- Job: hold a mobile robot's power switchgear in an upright opening of its rear wall, close that opening, and come out with everything on it.
- Opening: 470 wide, 116 high. M5 threads in the wall at x ±82 and ±246, z ±66 from its centre. A foam seal lies between.
- Inside: two motor drivers 124 × 84 (M4 at ±52, ±32), which must lose heat to the outside; a contactor 44 × 64 (M4 at 0, ±24); a fuse box 64 × 110 (M4 at 0, ±45).
- An isolator switch is worked from outside: body 54 diameter, flange 68 square, M4 at ±26, ±26.
- The units weigh 1.6 kg together.
- Dust and damp; the edges are handled. The edge drum takes 300 mm at most.
- Ten a year.

Heat picks the material: the drivers sit flat on 3 mm aluminium whose other face is in open air, and I leave it unpainted so that no coating lies between. It is a flat laser-cut plate; standing upright, it holds no water.

At 510 × 146 mm it overlaps the opening by 20 mm at the ends and 15 mm above and below, which gives the seal its land.

The units fill the opening's width. The drivers go to the ends, at x ±171, 2 mm inside the opening. The contactor stands at −82, the fuse box at −8 and the isolator at 78, through a 55 mm hole. The closest bodies are 4 mm apart. Screws enter the units from outside, so any one can be changed on the bench. The isolator's flange lies outside, and its screws take pressed-in nuts.

The plate is too long for the drum, so its edges need a chamfer on both faces. Without one they are square and sharp where hands take hold of it. The chamfer is 0.3 mm, runs round the whole outline, and takes no more than that off the seal's land.

CAD program (build123d, mm):

```python
"""Switchgear tray. Stands upright in the rear wall, so that no water lies on it.

The origin is at the opening's centre. y points up here, and is the brief's z; z = 0 is the tray's inner face, and +z points into the robot.
"""

from build123d import *

def corners(a, b, about=(0, 0)):
    """The four corners of a rectangle of half sizes a and b."""
    return [(about[0] + i * a, about[1] + j * b) for i in (-1, 1) for j in (-1, 1)]


CLEAR = {3: 3.4, 4: 4.5, 5: 5.5, 6: 6.6, 8: 9}  # ISO 273 medium
CLINCH_HOLE = {3: 4.2, 4: 5.4, 5: 6.4}
EDGE_BREAK = 0.3  # on cut edges that a hand meets
TRAY_T = 3
GEAR_TRAY = (510, 146)
GEAR_TRAY_HOLES = [(x, z) for x in (-246, -82, 82, 246) for z in (-66, 66)]
WHEEL_DRIVER_X, WHEEL_DRIVER_HOLES = (-171, 171), corners(52, 32)
CONTACTOR_X, CONTACTOR_HOLES = -82, ((0, -24), (0, 24))
FUSE_BOX_X, FUSE_BOX_HOLES = -8, ((0, -45), (0, 45))
ISOLATOR_X = 78
ISOLATOR = (68, 54, 34)
ISOLATOR_HOLES = corners(26, 26)
ADD = Mode.ADD
CUT = Mode.SUBTRACT
CENTRE = [(0, 0)]


def across(axis, at):
    """The sketch plane square to an axis: (y, z) across X, (x, z) across Y, (x, y) across Z."""
    return {"X": Plane.YZ.offset(at), "Y": Plane.XZ.offset(-at), "Z": Plane.XY.offset(at)}[axis]


def point(axis, spot, at):
    return across(axis, at).from_local_coords(tuple(spot))


def push(sketch, axis, span, mode=ADD):
    extrude(sketch.sketch, amount=span[1] - span[0], dir=point(axis, (0, 0), 1), mode=mode)


def rod(d, span, spots=CENTRE, axis="Z", mode=ADD):
    with BuildSketch(across(axis, span[0])) as sketch, Locations(*spots):
        Circle(d / 2)
    push(sketch, axis, span, mode)


def holes(d, span, spots=CENTRE, axis="Z"):
    rod(d, span, spots, axis, CUT)


def pad(size, span, spots=CENTRE, axis="Z", r=0, mode=ADD):
    with BuildSketch(across(axis, span[0])) as sketch, Locations(*spots):
        if 2 * r >= min(size):
            SlotOverall(max(size), min(size), rotation=90 * (size[1] > size[0]))
        elif r:
            RectangleRounded(*size, r)
        else:
            Rectangle(*size)
    push(sketch, axis, span, mode)


def shifted(spots, about):
    return [(u + about[0], v + about[1]) for u, v in spots]


GEAR = (*(("Wheel driver", x, WHEEL_DRIVER_HOLES) for x in WHEEL_DRIVER_X), ("Contactor", CONTACTOR_X, CONTACTOR_HOLES), ("Fuse box", FUSE_BOX_X, FUSE_BOX_HOLES))

with BuildPart() as tray:
    pad(GEAR_TRAY, (-TRAY_T, 0), r=6)
    chamfer([edge for face in tray.faces().filter_by(Axis.Z) for edge in face.edges()], EDGE_BREAK)  # before the holes, so that only the outline takes it
    holes(CLEAR[5], (-TRAY_T, 0), GEAR_TRAY_HOLES)
    holes(CLEAR[4], (-TRAY_T, 0), [spot for _, x, spots in GEAR for spot in shifted(spots, (x, 0))])
    holes(ISOLATOR[1] + 1, (-TRAY_T, 0), [(ISOLATOR_X, 0)])
    holes(CLINCH_HOLE[4], (-TRAY_T, 0), shifted(ISOLATOR_HOLES, (ISOLATOR_X, 0)))

result = tray.part
```
